Six rods carry this platform, and a tool spindle turns in it. Datum: the tool axis and the plane of the six ball centres, z up.

- Balls: three pairs at 120°, 90 mm out, 100 mm apart in each pair. Their M10 studs point at each other and seat 28 mm from the ball centres.
- Spindle bearings: two, 17 × 35 × 10, stacked from z −13 to +7.
- Retaining ring above them: Ø60, rim 4 mm thick with its underside at z 11, a Ø35 spigot down to the bearings, three M4 screws on Ø48.
- Spindle below: Ø28 neck; Ø50 tool flange with its top at z −17.
- A 4 mm zeroing pin rises through the flange, 21 mm out, opposite the first pair.

Each rod loads its ball with up to 1.3 kN. Every gram is accelerated at 47 m/s². Splashes occur. 200 a year.

Low mass and a true bearing seat lead to 6061-T6, turned as a disc and then milled to three lobes. At 200 a year a casting tool isn't worth having.

The studs' seats make each lobe 44 mm wide. One M10 thread runs through it, and both studs of a pair share it. The lobes taper from 30 mm thick near the middle to 22 at their round ends, 104 mm out, and R120 curves join them.

The bearings rest on a 3 mm lip bored Ø30, which clears the spindle's neck. The retaining ring's seat lies 0.4 mm below its rim, so the spigot clamps the bearings before the rim touches.

Underneath, a Ø52 recess takes in the top 3 mm of the tool flange with 1 mm of play, which makes a splash more roundabout. The zeroing hole is blind, so it opens no path to the bearings.

The model, in CadQuery:

```python
"""Platform."""

import math
import cadquery as cq

ARM_ANGLES = (0, 120, 240)
PLATFORM_R = 90
PITCH = {3: 0.5, 4: 0.7, 5: 0.8, 6: 1, 8: 1.25, 10: 1.5, 12: 1.75, 16: 2}
TAP_DRILL = {3: 2.5, 4: 3.3, 5: 4.2, 6: 5, 8: 6.8, 10: 8.5, 12: 10.2, 16: 14}
LEAD_IN = 0.5


def polar(radius, angle):
    return radius * math.cos(math.radians(angle)), radius * math.sin(math.radians(angle))


def ring(diameter, count, first=0):
    return [polar(diameter / 2, first + 360 * k / count) for k in range(count)]


ARM_WIDTH = 44
STUD_THREAD = (10, 17)
PLATFORM_TOP, PLATFORM_BOTTOM, PLATFORM_FLAT_R, PLATFORM_RIM, PLATFORM_BLEND = 15, -20, 55, (92, 12), 120
PLATFORM_BOSS, PLATFORM_RECESS = (76, 5), (52, -16)
BEARING, BEARING_SEAT, BEARING_LIP_D = (17, 35, 10), -13, 30  # 7003
RETAINER_D, RETAINER_THICK, RETAINER_SCREWS, RETAINER_THREAD = 60, 4, ring(48, 3), 10
RETAINER_RECESS = PLATFORM_TOP - RETAINER_THICK - 0.4  # clear of the flange, so that the spigot clamps the outer rings
WRIST_ZERO_AT, WRIST_ZERO_PIN = polar(21, 180), (4, 6)  # a pin through the flange into the platform gives the fourth axis's zero


def each_arm(piece):
    first, *others = [piece.rotate((0, 0, 0), (0, 0, 1), a) for a in ARM_ANGLES]
    for other in others:
        first = first.union(other)
    return first


def drill_depth(d, depth):
    """How deep the tap drill goes under a blind thread."""
    return depth + math.ceil(3 * PITCH[d])


def drilled(points, z, d, depth):
    return cq.Workplane("XY", origin=(0, 0, z)).pushPoints(points).circle(d / 2).extrude(-depth)


def pin_room(d, depth):
    """A blind pin hole that ends in the drill's point, from z = 0 up."""
    return (
        cq.Workplane("XZ")
        .polyline([(0, 0), (d / 2, 0), (d / 2, depth), (0, depth + 0.3 * d)])
        .close()
        .revolve(360, (0, 0), (0, 1))
    )


def platform_section():
    """The platform as turned, before its three lobes are cut."""
    (rim, rim_r), (boss, boss_height) = PLATFORM_RIM, PLATFORM_BOSS
    recess, seat, under, (room, ceiling) = RETAINER_RECESS, BEARING[1] / 2, PLATFORM_BOTTOM + boss_height, PLATFORM_RECESS
    corners = [
        (BEARING_LIP_D / 2, ceiling),
        (room / 2, ceiling),
        (room / 2, PLATFORM_BOTTOM),
        (boss / 2, PLATFORM_BOTTOM),
        (boss / 2, under),
        (PLATFORM_FLAT_R, under),
        (rim + rim_r, 1 - rim_r),
        (rim + rim_r, rim_r - 1),
        (PLATFORM_FLAT_R, PLATFORM_TOP),
        (RETAINER_D / 2 + 0.25, PLATFORM_TOP),
        (RETAINER_D / 2 + 0.25, recess),
        (seat + LEAD_IN, recess),
        (seat, recess - LEAD_IN),
        (seat, BEARING_SEAT),
        (BEARING_LIP_D / 2, BEARING_SEAT),
    ]
    return cq.Sketch().polygon(corners + corners[:1]).vertices(">X").fillet(rim_r - 1)


def platform_lobes():
    arm = cq.Workplane("XY").box(sum(PLATFORM_RIM) + 10, ARM_WIDTH, -2 * PLATFORM_BOTTOM, centered=(False, True, True))
    # the three inner corners between the arms
    return each_arm(arm).edges("|Z").filter(lambda e: e.Center().Length < ARM_WIDTH).fillet(PLATFORM_BLEND)


stud_hole = cq.Workplane("XZ", origin=(PLATFORM_R, 0, 0)).circle(STUD_THREAD[0] / 2).extrude(ARM_WIDTH / 2, both=True)

platform = (
    cq.Workplane("XZ")
    .placeSketch(platform_section())
    .revolve(360, (0, 0), (0, 1))
    .intersect(platform_lobes())
    .cut(each_arm(stud_hole))
    .cut(drilled(RETAINER_SCREWS, RETAINER_RECESS, 4, RETAINER_THREAD))
    .cut(drilled(RETAINER_SCREWS, RETAINER_RECESS, TAP_DRILL[4], drill_depth(4, RETAINER_THREAD)))
    .cut(pin_room(*WRIST_ZERO_PIN).translate((*WRIST_ZERO_AT, PLATFORM_RECESS[1])))
)

result = platform
```
